- Leads a scooter's front brake hose from a sliding handlebar stem to the caliper, clear of the tyre.
- Datum: steering axis at the fork crown's underside; y rearward, z up.
- Hose: 5 mm, least bend radius 13 mm. It comes down at x = 4, y = −5; the stem slides 141 mm and its foot comes down to z = 200.
- Steerer: 24 mm bore. A groove 9 mm wide and 4.5 mm deep leads rearward at x = 4, through the steerer's foot and the crown's underside.
- Two other lines, at x = −4, must turn out through a window on the −x side, z = 159–193.
- M4 threads in the crown at (−9, 28) and (32, 28).
- Tyre: 244 × 56 mm, centre y = 24, z = −135. Fork leg: x = 52.
- Cover above: underside at y = 43, z = 8, falling rearward at 21°.
- Caliper inlet: x = 42, y = 31, z = −58.
- Road spray; 20 a year.

The hose must give 141 mm without hanging near the tyre. I let it make a U-bend that rolls along a flat tray: the bend then moves only half the stem's travel, 71 mm. The two runs are 38 mm apart, which gives a 19 mm radius, above the hose's 13 mm.

The tray follows the cover's 21° slope and is open on top; the cover closes it. Floor and walls are 1.6 mm, with a 4 mm drain at the low end. A spout aims the return run at the caliper. Its bore is 6 mm, like the feed tube's, which gives the hose 0.5 mm a side and leaves a 1.2 mm wall. A bore of 5.2 mm would leave the hose 0.1 mm a side; PA12 printing doesn't hold that, and the hose could jam in the spout's bend.

Upstream, a tube of 6 mm bore and 8.4 mm outside diameter climbs 195 mm inside the steerer, stopping below the lowered stem. A sloping ramp on this mast turns the other two lines out at the window. A 2 mm flange takes the two screws.

These curved passages in one piece suit PA12 printing, and no mould is needed for 20 a year.

The model, in CadQuery:

```python
"""Hose guide. It leads the front hose down the steerer, over the tyre, and through a flat tray to a spout above the caliper. As the stem slides, the hose's bend rolls along the tray by half as much.
A ramp on its mast turns the other two lines out through the window.
Here z is counted from the ground: the crown's underside, the brief's z = 0, lies at z = 257."""

import math
import cadquery as cq

TYRE_D = 244
AXLE_Z = TYRE_D / 2
FRONT_Y = 24
WALL = 3
FORK_COVER_TOP = 268
FORK_COVER_ROOF = [(-60, FORK_COVER_TOP), (44, FORK_COVER_TOP, 50), (190, 212), (190, 30), (-60, 30)]
TUBE_BORE = 24
CROWN_T = 8
CROWN_Z = FORK_COVER_TOP - WALL
CROWN_Y = (-28, 36)
CALIPER_ANGLE = 85
CALIPER_R = (33, 72)
HOSE_BEND = 16.5
STEM_LINES = {"front": (4, -5), "rear": (-4, -3.2), "harness": (-4, 3.2)}
GUIDE_TUBE = (6, 8.4)
MAST_TOP = 452
RAMP_Z = (424, 429, 445)
HOSE_GUIDE_SCREWS = [(-9, 28), (32, 28)]
BIGHT_X, BIGHT_RANGE, BIGHT_ROOM = 42, (7, 78), 2.8  # the front hose's lane back; where the middle of its bend can lie, down the fork cover's roof; the room from its centreline to the tray's floor and walls


def polar(r, degrees):
    return r * math.cos(math.radians(degrees)), r * math.sin(math.radians(degrees))


def intersect(start, way, plane):
    """The point where a line meets a plane."""
    return start + way * ((plane.origin - start).dot(plane.zDir) / way.dot(plane.zDir))


def tube(d, corners):
    """A round bar through corners."""
    corners = [cq.Vector(c) for c in corners]
    path = cq.Wire.makePolygon(corners).fillet(HOSE_BEND)
    start = cq.Plane(corners[0], cq.Vector(1, 0, 0), corners[1] - corners[0])
    return cq.Workplane(start).circle(d / 2).sweep(path)


STEERER_FOOT = CROWN_Z - CROWN_T
FRONT_LINE_X = STEM_LINES["front"][0]

ROOF_START = cq.Vector(0, *FORK_COVER_ROOF[1][:2])
ROOF_RUN = (cq.Vector(0, *FORK_COVER_ROOF[2]) - ROOF_START).normalized()
ROOF_NORMAL = cq.Vector(0, -ROOF_RUN.z, ROOF_RUN.y)
ROOF = cq.Plane(ROOF_START - ROOF_NORMAL * (WALL + 0.3 + GUIDE_TUBE[1] / 2), cq.Vector(1, 0, 0), ROOF_NORMAL)
BIGHT = cq.Plane(intersect(cq.Vector(0, 0, STEERER_FOOT), cq.Vector(0, 1, 0), ROOF), cq.Vector(1, 0, 0), ROOF_NORMAL)  # the plane in which the front hose bends back, under the fork cover's roof
AXLE = cq.Vector(BIGHT_X, FRONT_Y, AXLE_Z)
CALIPER_RAY = cq.Vector(0, *polar(1, CALIPER_ANGLE))
SPOUT = intersect(AXLE, CALIPER_RAY, BIGHT)
HOSE_FEED = [(*STEM_LINES["front"], MAST_TOP), (*STEM_LINES["front"], STEERER_FOOT), BIGHT.toWorldCoords((FRONT_LINE_X, 0))]

(bore, d), (near, far), (foot, low, high), r, half = GUIDE_TUBE, BIGHT_RANGE, RAMP_Z, TUBE_BORE / 2 - 0.4, (BIGHT_X - FRONT_LINE_X + GUIDE_TUBE[1]) / 2
left, right = FRONT_LINE_X - d / 2, BIGHT_X + d / 2
feed = HOSE_FEED + [BIGHT.toWorldCoords((FRONT_LINE_X, near))]
spout = [BIGHT.toWorldCoords((BIGHT_X, near)), SPOUT, AXLE + CALIPER_RAY * (CALIPER_R[1] + 38)]


def tray(inset, z0, z1):
    """The tray's outline, drawn in by inset, from z0 to z1 across the bight's plane."""
    x0, x1 = left - 0.2 + inset, right + 0.2 - inset
    y0, y1 = near - 3 + inset, far + half - inset
    corner = half - inset
    return (
        cq.Workplane(BIGHT)
        .workplane(offset=z0)
        .moveTo(x0, y0)
        .lineTo(x1, y0)
        .lineTo(x1, y1 - corner)
        .tangentArcPoint((x1 - corner, y1), relative=False)
        .lineTo(x0 + corner, y1)
        .tangentArcPoint((x0, y1 - corner), relative=False)
        .close()
        .extrude(z1 - z0)
    )


ramp = (
    cq.Workplane("XY", origin=(0, 0, foot))
    .circle(r)
    .extrude(high - foot)
    .cut(cq.Workplane("XZ").polyline([(-r - 1, low - 1), (0, high), (-r - 1, high)]).close().extrude(20, both=True))
)

plate_end = BIGHT.origin.y + 6
plate = (
    cq.Workplane("XY", origin=(0, 0, STEERER_FOOT - 2))
    .polyline([(-14, 22), (37, 22), (37, plate_end), (left, plate_end), (left, CROWN_Y[1]), (-14, CROWN_Y[1])])
    .close()
    .extrude(2)
    .edges("|Z")
    .edges("<X or <Y")
    .fillet(3)
)

drain = cq.Workplane(BIGHT).center(left + half, far + half - 4.5).circle(4 / 2).extrude(-10)
screws = cq.Workplane("XY", origin=(0, 0, STEERER_FOOT)).pushPoints(HOSE_GUIDE_SCREWS).circle(4.5 / 2).extrude(-3)

guide = (
    tube(d, feed)
    .union(tube(d, spout))
    .union(ramp)
    .union(tray(0, -d / 2 - 0.2, d / 2 + 0.1))
    .union(plate)
    .cut(tray(d / 2 + 0.2 - BIGHT_ROOM, -BIGHT_ROOM, 10))
    .cut(tube(bore, feed))  # 0.5 a side lets the hose through the printed bends
    .cut(tube(bore, spout))
    .cut(drain)
    .cut(screws)
)

result = guide
```
